A four-rotor toy craft of 43 g needs a propeller that turns clockwise, seen from above, straight on the motor's shaft.

Datum: the top face of the motor can, on the shaft's axis; mm.
- Plain round steel shaft, 1 mm in diameter, ending at 5.0.
- The housing round the motor reaches up to 1.05.
- A guard leaves a free radius of 32 at blade height; its struts pass below the blades, at -1.2 where the radius is 27.5.
- Hover: 10.7 g of thrust at 17,000 rpm, for no more than 0.5 mN m.
- Full throttle: 19 g at 22,000 rpm on a half-charged battery; up to 24,000 rpm on a full one.
- It must not slip or fly off at full throttle, and must be replaceable at home.
- It will strike furniture and fingers.
- Assemblers must be able to tell it from its anticlockwise partner by touch.
- 400,000 a year.

Striking furniture and fingers calls for a light blade that bends, so this is PP, injection moulded in a two-part mould with a core pin for the bore.

Two blades span 55 mm, which leaves 4.5 mm inside the free radius. They are cambered plates 0.74 mm thick with round edges, up to 7.2 mm wide, and twist from 28 degrees near the hub to 9 degrees at the tip for a pitch of about 28 mm over the outer half. At 24,000 rpm a blade of about 0.10 g pulls with 9.3 N on some 2.2 mm² at its root, or 4.2 MPa. Its lift of 0.11 N, some 17 mm out from the root, adds at most 7 MPa of bending where the blade is 3.2 mm wide. Together that is 11 MPa, about a third of PP's yield stress.

The 3.6 mm hub has a blind bore of 0.95 mm, plus or minus 0.03, so even the widest is 0.02 mm tight. The bore is 3.6 mm deep; the shaft bottoms there and holds the hub 0.35 mm above the housing.

One pip under each blade marks the clockwise hand. Thrust and torque are estimates to be tested.

The part in CadQuery (millimetres):

```python
"""Clockwise propeller. The origin is on the shaft's axis at mid-blade, 4.6 above the top face of the motor can; MOTOR_SEAT, MOTOR_TOP and PROP_Z are heights in the craft."""

import math
import cadquery as cq

PIP_D, PIP_H, PIP_PITCH = 1.2, 0.25, 2.2  # under the blades: one pip for clockwise, two for anticlockwise
BLADE_PIP_AT = 5
MOTOR_L = 20
SHAFT_D, SHAFT_OUT = 1, 5
MOTOR_SEAT = 8.2
MOTOR_TOP = MOTOR_SEAT + MOTOR_L
PROP_D, PROP_Z = 55, 32.8
BLADE = [(1, 2.8, 30), (5.5, 5, 28), (10, 6.7, 22), (14.5, 7.2, 16.5), (19, 6.8, 13), (23.5, 6, 10.5), (28, 5, 9)]  # radius, chord, angle: about 28 mm pitch over the outer half
BLADE_THICK, BLADE_CAMBER = 0.74, 0.05  # a cambered plate with round edges
TIP_ROUND = 6.5
HUB_D, HUB_BOTTOM, HUB_TOP, HUB_BAND = 3.6, -3.2, 4.3, 1.3
HUB_BORE = SHAFT_D - 0.05
HUB_BORE_DEPTH = MOTOR_TOP + SHAFT_OUT - PROP_Z - HUB_BOTTOM  # the shaft bottoms before the hub meets the motor


def tan(degrees):
    return math.tan(math.radians(degrees))


def post(diameter, start, end, draft):
    """A round boss that has its diameter at the free end and grows toward start."""
    points = [(0, start), (diameter / 2 + abs(end - start) * tan(draft), start), (diameter / 2, end), (0, end)]
    return cq.Workplane("XZ").polyline(points).close().revolve(360, (0, 0), (0, 1))


def pips(count, first, z):
    """The mark of a rotor's hand: pips along x that hang down to z."""
    pip = post(PIP_D, z + 3 * PIP_H, z, 10).val()
    return (
        cq.Workplane("XY")
        .pushPoints([(first + n * PIP_PITCH, 0) for n in range(count)])
        .eachpoint(lambda loc: pip.moved(loc), True, combine=True)
    )


def camber_line(chord, angle, hand):
    """Trailing edge, middle and leading edge of a blade along +x, as (y, z); hand is 1 for anticlockwise."""
    y, z = chord / 2 * math.cos(math.radians(angle)), chord / 2 * math.sin(math.radians(angle))
    return [(-hand * y, -z), (0, BLADE_CAMBER * chord), (hand * y, z)]


hand = -1

sections = []
for radius, chord, angle in BLADE:
    trailing, middle, leading = camber_line(chord - BLADE_THICK, angle, hand)
    section = (
        cq.Workplane("YZ", origin=(radius, 0, 0))
        .moveTo(*trailing)
        .threePointArc(middle, leading)
        .offset2D(BLADE_THICK / 2)
    )
    sections.append(section.val())
blade = cq.Workplane(obj=cq.Solid.makeLoft(sections))

outline = cq.Workplane("XY").ellipse(PROP_D / 2, TIP_ROUND).extrude(HUB_TOP, both=True)
prop = blade.union(blade.rotate((0, 0, 0), (0, 0, 1), 180)).intersect(outline)

mark = pips(2 if hand > 0 else 1, BLADE_PIP_AT, BLADE_CAMBER * BLADE[1][1] - 3 * PIP_H)
prop = prop.union(mark).union(mark.rotate((0, 0, 0), (0, 0, 1), 180))

r = HUB_D / 2
dome = r - 0.1
hub = (
    cq.Workplane("XZ")
    .polyline([
        (0, HUB_BOTTOM + HUB_BORE_DEPTH),
        (HUB_BORE / 2, HUB_BOTTOM + HUB_BORE_DEPTH),
        (HUB_BORE / 2, HUB_BOTTOM + 0.3),
        (HUB_BORE / 2 + 0.3, HUB_BOTTOM),
        (r - 0.1, HUB_BOTTOM),
        (r, -HUB_BAND),
        (r, HUB_BAND),
        (dome, HUB_TOP - dome),
    ])
    .threePointArc((dome * math.sqrt(0.5), HUB_TOP - dome + dome * math.sqrt(0.5)), (0, HUB_TOP))
    .close()
    .revolve(360, (0, 0), (0, 1))
)

result = prop.union(hub)
```
